A motor at the end of a robot arm sits under a tubular cover, and the open end of that cover has to be closed against dust and fingers. The cover is 104 mm wide and 66 mm high outside, with 1.8 mm walls, its two lower corners cut off by 6 mm, the edges of these cuts rounded to 1.5 mm and the two upper corners to 3 mm. Taking the middle of its lower edge as datum, two M5×110 screws run lengthwise through it: one 45 mm to the right and 18 mm up, the other 45 mm to the left and 58 mm up. Their threads begin 101 mm beyond the cover's open end and are 8 mm deep. These screws also hold the cover itself. The arm moves at up to 2.4 m/s among people's hands and cables, so nothing should stick out. We build 200 arms a year.

The screws set the thickness. With 3 mm under each head, 110 mm of screw leaves 6 mm in the 8 mm threads: enough grip, and it cannot bottom. The 5 mm heads are sunk 7 mm deep to lie below the surface, and 3 + 7 gives a 10 mm plate.

The outline repeats the cover's, so the joint is flush, and a 1 mm chamfer breaks the outer edge. A solid plate would carry needless weight at the end of a moving arm. A pocket 76 × 56 mm and 7 mm deep takes out the middle and leaves a 3 mm face. It stops 2 mm short of the heads' counterbores.

At 200 a year I mill it from 6061 bar, hollow side first, and paint it. A die casting would need a tool for a part that one short program makes.

CAD program (build123d, mm):

```python
"""Y motor cap. The origin lies 2 mm below the middle of the cover's lower edge, in the plane of its open end; y points up and z outwards."""

from collections import namedtuple
from build123d import *

DOWN = (0, 0, -1)
LEAD_IN = 0.5
COVER_W = 104
Y_COVER_Z = 68
Y_HOOD_Z = 2
Y_HOOD_CAP_T = 10
Y_HOOD_SCREWS = [(45, 20), (-45, 60)]
CLEARANCE = {3: 3.4, 4: 4.5, 5: 5.5, 6: 6.6, 8: 9}
COUNTERBORE = {3: 6.5, 4: 8, 5: 10, 8: 14}
DRILL_POINT = 0.182  # height of a 140 degree point over its diameter
Holes = namedtuple("Holes", "kind d points into depth through bore sink pitch pilot", defaults=(True, None, None, None, None))


def for_screws(m, points, into, depth, bore=0, sink=False):
    """Clearance holes for M screws, plain, counterbored so deep, or countersunk."""
    return Holes("drill", CLEARANCE[m], points, into, depth, True, (COUNTERBORE[m], bore) if bore else None, 2.24 * m if sink else None)


def pilot_d(holes):
    return {"drill": holes.d, "tap": round(holes.d - (holes.pitch or 0) + 0.01, 1), "ream": round(holes.d - 0.2, 1)}[holes.kind]


def outline(points, radius=0, mirrored=False):
    """A closed outline as a sketch of its own; a point's third number is its own corner radius."""
    if mirrored:
        points = [*points, *[(-p[0], *p[1:]) for p in reversed(points)]]
    if sum(a[0] * b[1] - a[1] * b[0] for a, b in zip(points, [*points[1:], points[0]])) < 0:
        points = points[::-1]
    with BuildSketch() as sketch:
        Polygon(*[p[:2] for p in points], align=None)
        for size in {p[2] if len(p) > 2 else radius for p in points} - {0}:
            corners = [Vector(p[:2]) for p in points if (p[2] if len(p) > 2 else radius) == size]
            fillet([v for v in sketch.vertices() if any((Vector(v) - c).length < 1e-6 for c in corners)], size)
    return sketch.sketch


def half_section(points):
    """(radius, z) points, ready to revolve about Z."""
    return Plane.XZ * outline(points)


def hole_form(holes):
    r, pilot, depth = holes.d / 2, pilot_d(holes) / 2, holes.pilot or holes.depth
    mouth = [(r, 0)]
    if holes.bore:
        mouth = [(holes.bore[0] / 2, 0), (holes.bore[0] / 2, -holes.bore[1]), (r, -holes.bore[1])]
    if holes.sink or holes.kind == "ream":
        wide = (holes.sink or holes.d + 2 * LEAD_IN) / 2
        mouth = [(wide, 0), (r, r - wide)]
    floor = [(0, -holes.depth)]
    if not holes.through:
        floor = [(pilot, -holes.depth), (pilot, -depth)] * (pilot < r) + [(0, -depth - 2 * pilot * DRILL_POINT)]
    with BuildPart() as form:
        revolve(half_section([(0, 0), *mouth, (r, -holes.depth), *floor]), Axis.Z)
    return form.part


def cut_holes(table):
    for holes in table.values():
        form = hole_form(holes)
        with Locations(*[Plane(p, z_dir=-Vector(holes.into)) for p in holes.points]):
            add(form, mode=Mode.SUBTRACT)


def y_hood_outline(inset=0):
    half, low, high = COVER_W / 2 - inset, Y_HOOD_Z + inset, Y_COVER_Z - inset
    return outline([(half - 6, low), (half, low + 6), (half, high, 3 - inset)], 1.5, True)


Y_HOOD_CAP_HOLES = {"screws": for_screws(5, [(x, y, Y_HOOD_CAP_T) for x, y in Y_HOOD_SCREWS], DOWN, Y_HOOD_CAP_T, bore=7)}
Y_HOOD_CAP_DEEP, Y_HOOD_CAP_CHAMFER = 7, 1


def y_hood_cap_room():
    return outline([(38, Y_HOOD_Z + 5), (38, Y_COVER_Z - 5)], 7, True)


with BuildPart() as part:
    extrude(y_hood_outline(), amount=Y_HOOD_CAP_T)
    chamfer(part.faces().sort_by(Axis.Z)[-1].edges(), Y_HOOD_CAP_CHAMFER)
    extrude(y_hood_cap_room(), amount=Y_HOOD_CAP_DEEP, mode=Mode.SUBTRACT)
    cut_holes(Y_HOOD_CAP_HOLES)

result = part.part
```
